- Job: one of two floats that carry a model airboat on fresh water.
- Datum: the float's long axis, 70 mm from the boat's centreline, and the frame's middle along it.
- Two cross members enter from the inboard side at axis height, 36.5 mm before and behind the middle. Each is 9 mm high and 7 mm wide, with rounded corners, and ends 5 mm past the axis.
- Pupils push the float on by hand and slide it lengthwise to level the boat. No tools.
- Load: 180 g for each float, its own weight included. The cross members must stay dry.
- Mass: 30 g at most.
- Overhead, propeller blades sweep a circle of 80 mm radius, centred 106 mm above the axis. Its plane is 41 mm from a mast on the centreline, its centre up to 12 mm to one side of that mast, and it can face any way.
- Length: 330 mm at most.
- Need: 40,000 a year.

The float has to be light, stay buoyant if it is nicked, and grip the frame without a fastener. Closed-cell polyethylene foam does all three. It comes as extruded tube, slit on the line and cut to length.

At 60 mm across and 290 long, 180 g needs 180 cm³ / 290 mm = 620 mm² under water, which is 16 mm of draught. The cross members' underside is at 25.5 mm, so it stays about 9 mm clear. At the worst heading the blades' circle passes only about 3 mm from the tube as drawn, so one 66 mm across would already reach into their path.

The 18 mm bore gives the members' ends room past the axis, and leaves 21 mm of foam to grip each one. The slit is a knife cut, 0.5 mm at the bore and 2 mm at the skin, where the member starts to part it. It runs the whole length, so the float can slide. At 30 kg/m³ the piece weighs 22 g.

CAD program (FreeCAD, mm):

```python
"""Float. The slit faces +X; y = 0 is the middle of the frame."""

import math

import FreeCAD as App
import Part
from FreeCAD import Vector

FLOAT_D, FLOAT_BORE, FLOAT_LENGTH = 60, 18, 290
BOW_Y = -150
SLIT, SLIT_MOUTH = 0.5, 2  # one knife cut, which springs open a little at the skin; the cross members wedge it wider, which isn't drawn

r, bore = FLOAT_D / 2, FLOAT_BORE / 2

# one side of the slit, from the bore out to the skin
a = math.atan2(SLIT / 2, bore)
side = [
    (bore * math.cos(a), bore * math.sin(a)),
    (bore, SLIT / 2),
    (math.sqrt(r**2 - (SLIT_MOUTH / 2) ** 2), SLIT_MOUTH / 2),
]
upper = [Vector(x, BOW_Y, z) for x, z in side]
lower = [Vector(x, BOW_Y, -z) for x, z in side]

skin = Part.Arc(upper[-1], Vector(-r, BOW_Y, 0), lower[-1]).toShape()
inside = Part.Arc(lower[0], Vector(-bore, BOW_Y, 0), upper[0]).toShape()
profile = Part.Wire(
    [skin]
    + Part.makePolygon(lower[::-1]).Edges
    + [inside]
    + Part.makePolygon(upper).Edges
)

result = Part.Face(profile).extrude(Vector(0, FLOAT_LENGTH, 0))
Part.show(result)
```
